A hand tiller moves the steering of a truck through a thin rod that runs outside the console. Design the piece that stands out from the tiller and carries the rod's end. One per truck, 20 a year.

Distances are from the tiller's centreline.

- The tiller is a 25 mm round bar of S355 with a 16 mm hole straight through it.
- The rod ends in an M8 ball joint. Its ball is 12 wide with an 8 mm bore and has its middle at 94. The joint's head, 24 across, turns about the ball's bore as the tiller swings, and tilts a little when the rod rolls between its two ball joints.
- An M8 x 30 screw with a locking coat holds the ball from the outside.
- Force at the ball: up to about 950 N at full lock, reversing, square to this piece.
- The joint must never work loose, since steering depends on it. It is painted with the tiller.

The ball's middle at 94 puts the end face at 88. From there it is a short cantilever: 950 N x 81.5 mm = 77 N m where it meets the bar.

I turn it from S355, because it is pressed in and then welded all round its shoulder, and free-cutting steel doesn't weld soundly. The shank is 16.04 for the 16 hole and ends 0.5 inside the crown of the far surface; at the sides, where the round bar falls away, its rim stands up to 1.8 proud. Its section modulus is about 405 mm³, so even without the weld the bending stress is about 190 MPa. The weld keeps the reversing load from working the press fit loose. The shoulder is flat and touches only the bar's crown; at the sides its rim stands up to 5 clear, and a plain fillet round the rim would bridge that gap and miss the shank. So the weld note, which stands beside the outline in the model, has the gap filled down to the shank first, and then the weld run all round. The gap is only 2 deep, and 3 to 5 high at the sides, so the welder reaches the shank there and the stud stays a plain turned piece.

Outside the bar it is 20 thick, which makes the shoulder. The last 7 taper to 13, so the joint's head has room to tilt. The M8 thread is 20 deep; the screw uses 18 of it after the ball's 12. Thread and end face are masked when the tiller is painted, so that the locking coat grips and the screw stays tight.

The model, in build123d:

```python
"""Tiller stud."""

from build123d import *

Z = Vector(0, 0, 1)
CUT = Mode.SUBTRACT
PITCH = {3: 0.5, 4: 0.7, 5: 0.8, 6: 1, 8: 1.25, 10: 1.5, 12: 1.75, 14: 2, 16: 2, 20: 2.5}
ARM_T = 15
ROD_END = {12: (32, 12, 22, 16, 54, 36, 6), 8: (24, 9, 16, 12, 42, 28, 4)}  # ISO 12240-4: head, its width, ball, its width, shank; rod's end, spacer
CRANK_Y = 486
TILLER_Y = 409.5
TILLER_STUD_D, TILLER_STUD_L = 16, CRANK_Y + ARM_T / 2 + ROD_END[8][6] - TILLER_Y
STUD = [(0, -12), (TILLER_STUD_D + 0.04, -12, 0.8), (TILLER_STUD_D + 0.04, 12.5), (20, 12.5), (20, TILLER_STUD_L - 7), (13, TILLER_STUD_L), (0, TILLER_STUD_L)]  # weld note: first fill the gap between shoulder and bar down to the shank, up to 5 high at the sides; then weld all round


def chamfered(profile):
    """A turned outline as (radius, z), with its chamfers cut."""
    corners, points = [Vector(p[0] / 2, p[1]) for p in profile], []
    for k, (p, corner) in enumerate(zip(profile, corners)):
        beside = corners[k - 1], corners[(k + 1) % len(corners)]
        size = p[2] if len(p) > 2 else 0
        spots = [corner + (other - corner).normalized() * size for other in beside] if size > 0 else [corner]
        points += [(round(spot.X, 4), round(spot.Y, 4), *[-size] * (size < 0)) for spot in spots]
    return points


def outline(points, plane=Plane.XY):
    """A sketch through corners (x, y) or (x, y, radius)."""
    with BuildSketch(plane) as sketch:
        Polygon(*[p[:2] for p in points], align=None)
        for x, y, radius in (p for p in points if len(p) > 2):
            fillet(sketch.vertices().sort_by_distance((x, y, 0))[0], radius)
    return sketch.sketch


def turned(profile, mode=Mode.ADD):
    revolve(outline(chamfered(profile), Plane.XZ), Axis.Z, mode=mode)


def boss(d, spots, way, length, mode=Mode.ADD):
    with Locations(*[Plane(spot, z_dir=way).location for spot in spots]):
        Cylinder(d / 2, length, align=(Align.CENTER, Align.CENTER, Align.MIN), mode=mode)


def drill(d, spots, way, depth):
    boss(d, spots, way, depth, CUT)


def blind(d, spots, way, depth):
    """Holes that end in the drill's point."""
    drill(d, spots, way, depth)
    with Locations(*[Plane(Vector(spot) + way * depth, z_dir=way).location for spot in spots]):
        Cone(d / 2, 0, 0.3 * d, align=(Align.CENTER, Align.CENTER, Align.MIN), mode=CUT)


def tap(m, spots, way, depth):
    """Blind threads, drilled three pitches deeper."""
    blind(round(m - PITCH[m] + 0.01, 1), spots, way, depth + 3 * PITCH[m])
    drill(m, spots, way, depth)


with BuildPart() as part:
    turned(STUD)
    tap(8, [(0, 0, STUD[-1][1])], -Z, 20)

result = part.part
```
